- Where it sits: under the sliding bed carriage of a 3D printer. It joins the carriage to its drive belt and works the home switch.
- Datum: on the carriage's underside, over the belt's centre line; x right, y back, z up.
- Carriage: 6 mm aluminium with two M3 threads at x = -7, y = -8 and y = 2.
- Belt: GT2, 6 mm wide, along y at x = 0. The upper run's pitch line is at z = -17.9, teeth down, and both cut ends meet here. The lower run, at z = -28.1, must pass freely.
- Switch plunger: along y at x = -11.2, z = -14, behind this part. The trip point must be adjustable, from y = 18.5.
- Load: 47 N along the belt, either way.
- Yearly need: 100.

A plain block does this job: 20 mm wide, 26 mm long and 23.9 mm high. Its underside stays about 3 mm above the lower run.

The belt goes into a slot that is open on the right side, with 11 ridges that fit between its teeth. Each cut end gets about five of them, so a ridge carries some 9 N of the load, plus a fifth of the tension left in the slack end. Even 20 N would put only 3 MPa of shear on its root of 1.2 x 6 mm. No clamp plate is needed. I print the block in ABS with the slot opening upward, so that the ridges come out clean without support.

The belt pulls 18 mm below the carriage and tips the block. With the screws at 5 and 15 mm from the front edge, the farther one sees 47 x 18 x 15 / (5² + 15²) = 51 N. Their heads are sunk from below, and 20 mm of plastic lies under them.

A threaded insert in the rear face takes a bolt. Its head strikes the plunger, and turning it sets the trip point.

CAD program (CadQuery, mm):

```python
"""Y belt holder. Hangs under the carriage; both ends of the belt are pressed into its toothed slot."""

import math
import cadquery as cq

M3_CLEAR = 3.4
M3_SINK = 6.2
INSERT_D = 4
BELT_PITCH, BELT_W, BELT_BACK, BELT_LAND, BELT_TOOTH = 2, 6, 0.38, 0.26, 0.7  # GT2; back and land from the pitch line
PULLEY_TEETH = 16
PULLEY_R = PULLEY_TEETH * BELT_PITCH / (2 * math.pi)
SWITCH_T = 6.4
SWITCH_OFF = -2.5
CARRIAGE_Z = 65
Y_BELT_Z = 42
CLAMP_X, CLAMP_L, CLAMP_SCREWS, CLAMP_GRIP = -7, 26, (-8, 2), 20  # belt holder: CLAMP_X from the bed's middle, the screws' y from the holder's own
Y_SWITCH_X, Y_SWITCH_Z = -14.4, 53.5
Y_STRIKER = (Y_SWITCH_X + SWITCH_T / 2, CLAMP_L / 2, Y_SWITCH_Z + SWITCH_OFF - CARRIAGE_Z)  # on the belt holder


def belt_clamp(length, x0, x1, pitch_z):
    """A slot that takes the belt's upper run, with a ridge between each two teeth."""
    land, tip = pitch_z - BELT_LAND - 0.05, pitch_z - BELT_LAND - BELT_TOOTH - 0.1
    end, top = length / 2, pitch_z + BELT_BACK
    ridges = [k * BELT_PITCH for k in range(-20, 21) if abs(k * BELT_PITCH) < end - 1]
    floor = [p for s in ridges for p in ((s - 0.6, tip), (s - 0.35, land), (s + 0.35, land), (s + 0.6, tip))]
    return (
        cq.Workplane("YZ", origin=(x0, 0, 0))
        .polyline([(-end, tip), *floor, (end, tip), (end, top), (-end, top)])
        .close()
        .extrude(x1 - x0)
    )


left, pitch_z = 2 * CLAMP_X - BELT_W / 2, Y_BELT_Z + PULLEY_R - CARRIAGE_Z
bottom = pitch_z - 6

holder = (
    cq.Workplane("XY", origin=(left, 0, bottom))
    .box(BELT_W / 2 - left, CLAMP_L, -bottom, centered=(False, True, False))
    .faces("<Z")
    .edges("|X")
    .chamfer(1.5)
    .cut(belt_clamp(CLAMP_L, -BELT_W / 2 - 0.2, BELT_W / 2, pitch_z))
)

screws = cq.Workplane("XY", origin=(0, 0, bottom)).pushPoints([(CLAMP_X, y) for y in CLAMP_SCREWS])
holder = holder.cut(screws.circle(M3_CLEAR / 2).extrude(-bottom))
holder = holder.cut(screws.circle(M3_SINK / 2).extrude(-bottom - CLAMP_GRIP))

striker_hole = cq.Workplane("XZ", origin=Y_STRIKER).circle(INSERT_D / 2).extrude(7)
result = holder.cut(striker_hole)
```
